Design the top half of a finger knob for the steel locking lever of a robot tool changer. Measured down from the lever's top face, the lever is 2.8 mm thick with an 8.1 mm hole. The knob's bottom half fills that hole with a boss that starts 0.2 mm down. The boss has a 4.5 mm socket, 4 mm deep, which widens to 4.9 mm over its last 1.3 mm. The two halves must hold together for good without screws or glue. A gloved finger pushes sideways with about 43 N, at worst 250 N, and the boss passes this to the lever. Keep within 20 mm diameter and 5 mm above the lever. The setting is a moulding hall with oil mist, and 1,000 are needed a year, with no mould.

Acetal turns cleanly from rod, resists oil and is springy enough for a snap joint, so the button and its fastening can be one piece without a mould.

The peg is 4.56 mm in diameter, a 0.06 mm press in the socket, which stops it rattling. Its last millimetre is a 4.72 mm barb. Pushing that through the 4.5 mm socket strains the plastic by at most 5%, once, and then it opens into the wider end. The peg is 4 mm long, so its tip stops 0.2 mm short of the socket's floor and the button closes on the lever. A 0.3 mm chamfer starts it in the hole.

The button is 16.5 mm across and 3.4 mm high. A 1.7 mm round on the rim and a shallow dish, 12.5 mm wide, suit a gloved fingertip.

The model, in CadQuery:

```python
"""Upper knob."""

import math

import cadquery as cq

EDGE = 0.3
KNOB_D, KNOB_H, KNOB_ROUND = 16.5, 3.4, 1.7
DISH_D, DISH_DEPTH = 12.5, 0.6
PEG_HOLE_D = 4.5
PEG_L = 4
PEG_BARB_D = 4.72
PEG_BARB_L = 1
PLASTIC_PRESS = 0.06


def knob_section():
    """Half the section of a dished button."""
    dish_r = ((DISH_D / 2) ** 2 + DISH_DEPTH**2) / (2 * DISH_DEPTH)
    mid_x = DISH_D / 4
    mid_z = KNOB_H - DISH_DEPTH + dish_r - math.sqrt(dish_r**2 - mid_x**2)
    return (
        cq.Workplane("XZ")
        .lineTo(KNOB_D / 2, 0)
        .lineTo(KNOB_D / 2, KNOB_H - KNOB_ROUND)
        .tangentArcPoint((KNOB_D / 2 - KNOB_ROUND, KNOB_H), relative=False)
        .lineTo(DISH_D / 2, KNOB_H)
        .threePointArc((mid_x, mid_z), (0, KNOB_H - DISH_DEPTH))
        .close()
    )


peg = cq.Workplane("XY").circle((PEG_HOLE_D + PLASTIC_PRESS) / 2).extrude(-PEG_L)
barb = cq.Workplane("XY", origin=(0, 0, -PEG_L)).circle(PEG_BARB_D / 2).extrude(PEG_BARB_L)

knob = (
    knob_section()
    .revolve(360, (0, 0), (0, 1))
    .union(peg)
    .union(barb)
    .faces("<Z")
    .edges()
    .chamfer(EDGE)
)

result = knob
```
